Pivot for the end of a levelling rod in an open robot linkage.

- Datum: the face of the plate that carries it. The plate has a 20 mm bore, 7 deep, and an M10 thread below.
- On the plate lies a loose ring, 9.5 long, and on that a sealed ball bearing, 20 × 42 × 16. Its inner ring is 27 across at the face and must be clamped; the outer one turns with the rod.
- The rod takes the space from 5 to 30 mm off the plate.
- Load: 1.7 kN in work and 9 kN in a crash, square to the pin, in the bearing's middle.
- It must come off with one tool, from outside.
- 40 a year.

The pin stands out from one plate only, so the plate must hold it by a spigot and a screw. The 19.98 journal runs 6 mm into the bore, 1 short of its floor, and an M10 screw passes through the middle.

At 25.5 mm a shoulder, 26 across, presses on the inner ring and through it on the loose ring and the plate. The outer ring stays free.

The head is 36 across and starts 1 mm beyond the rod. It houses the screw's head in an 18 mm counterbore, 11 deep.

The bearing's middle is 17.5 mm from the plate. In a crash 9,000 × 17.5 bends the hollow journal, whose 11 mm hole leaves 711 mm³, with 221 MPa; in work it is 42. C45 is enough. Journal and shoulder are turned in one chucking, so the ring is clamped square.

CAD program (CadQuery, mm):

```python
"""Rod pin."""

import cadquery as cq

LEAD = 0.5  # lead-in chamfer of seats, shaft ends and tapped holes
JOURNAL_PLAY = 0.02  # a journal lies under its inner ring (g6), which slides on by hand
CLEAR = {4: 4.5, 5: 5.5, 6: 6.6, 8: 9, 10: 11, 12: 13.5, 16: 17.5, 20: 22}
COUNTERBORE = {5: 10, 6: 11, 8: 15, 10: 18, 12: 20}
ROD_BEARING = (20, 42, 16)
ROD_T = 25
ROD_GAP = 5
ROD_NECK = 26
ROD_HEAD = 36
ROD_HEAD_T = 11
ROD_PILOT = 6
ROD_SCREW = 10
ROD_SPACER_L = ROD_GAP + (ROD_T - ROD_BEARING[2]) / 2

ROD_CLAMP = ROD_SPACER_L + ROD_BEARING[2]  # the pin's shoulder from the plate that carries it
ROD_PIN_TOP = ROD_GAP + ROD_T + 1 + ROD_HEAD_T
ROD_SCREW_Z = ROD_PIN_TOP - ROD_SCREW - 1


def step(d, bottom, top):
    return cq.Workplane("XY", origin=(0, 0, bottom)).circle(d / 2).extrude(top - bottom)


head = ROD_PIN_TOP - ROD_HEAD_T
journal = step(ROD_BEARING[0] - JOURNAL_PLAY, -ROD_PILOT, ROD_CLAMP).faces("<Z").edges().chamfer(LEAD)
neck = step(ROD_NECK, ROD_CLAMP, head).faces("<Z").edges().chamfer(LEAD)
pin = (
    step(ROD_HEAD, head, ROD_PIN_TOP)
    .faces("<Z or >Z")
    .edges()
    .chamfer(LEAD)
    .union(neck)
    .union(journal)
    .faces(">Z")
    .workplane(origin=(0, 0, ROD_PIN_TOP))
    .cboreHole(CLEAR[ROD_SCREW], COUNTERBORE[ROD_SCREW], ROD_PIN_TOP - ROD_SCREW_Z)
)

result = pin
```
